- The pin on which a robot's counterbalance cylinder rocks, through about 22° at each swing of the arm.
- Datum: the face of a cast iron boss on the column; outward is positive.
- The boss has a bore of 39.955 mm, 90 mm deep, which holds the pin at this one end only. A cored hole of 34 mm runs on behind it and out at the back, so no air is trapped.
- The cylinder's head turns on two dry bushes of 40 mm nominal bore, 40.06 mm once fitted, from 16 to 46 and from 48 to 78 mm out.
- The pin must also keep the head from sliding off. The head's outer face there is at 79, in a recess of 68 mm diameter with 7 mm of free depth.
- Load: 28 kN across the pin, 47 mm from the boss, always from the same side.
- No greasing in service; 800 a year.

Held at one end, the pin is a short cantilever. At the boss's face it bends with 28,000 x 47 / 6,283 = 210 MPa, which the tough core of 16MnCr5 carries. The surface is case hardened and ground, because dry bushes last only on a hard, smooth pin. They see 28,000 / (2 x 40 x 30) = 12 MPa.

One diameter of 40 mm serves both the boss and the bushes, so it is ground in one pass. In the boss it is 0.045 mm oversize and is pressed in over the full 90 mm. In the bushes it has 0.06 mm of play.

A head of 56 mm, 6 mm thick, keeps the cylinder on. Its underside stands 79.3 mm out, 0.3 mm clear of the cylinder's face, and it fits the recess. The pin goes in from outside, and a 1 mm chamfer leads it into the bore. Turning gives the whole shape.

The model, in FreeCAD:

```python
"""Pivot pin. z = 0 is the boss's face, and z points outward; PIVOT_FACE and CYLINDER_Y are counted from the robot's middle plane, negative outward."""

import FreeCAD as App
import Part
from FreeCAD import Vector

LEAD_IN = 1  # this pin's chamfers are 1

PIVOT_FACE = -228
PIVOT_BORE = (40, 90)
CYLINDER_Y = -275
HEAD_HALF = 46
CAP_SEAT = (68, 14)
PIVOT_HEAD = PIVOT_FACE - CYLINDER_Y + HEAD_HALF - CAP_SEAT[1] + 0.3

shank = Part.makeCylinder(PIVOT_BORE[0] / 2, PIVOT_BORE[1] + PIVOT_HEAD, Vector(0, 0, -PIVOT_BORE[1]))
shank = shank.makeChamfer(LEAD_IN, [e for e in shank.Edges if e.BoundBox.ZMax < 0])

head = Part.makeCylinder(56 / 2, 6, Vector(0, 0, PIVOT_HEAD))
head = head.makeChamfer(LEAD_IN, [e for e in head.Edges if isinstance(e.Curve, Part.Circle)])

result = shank.fuse(head).removeSplitter()
Part.show(result)
```
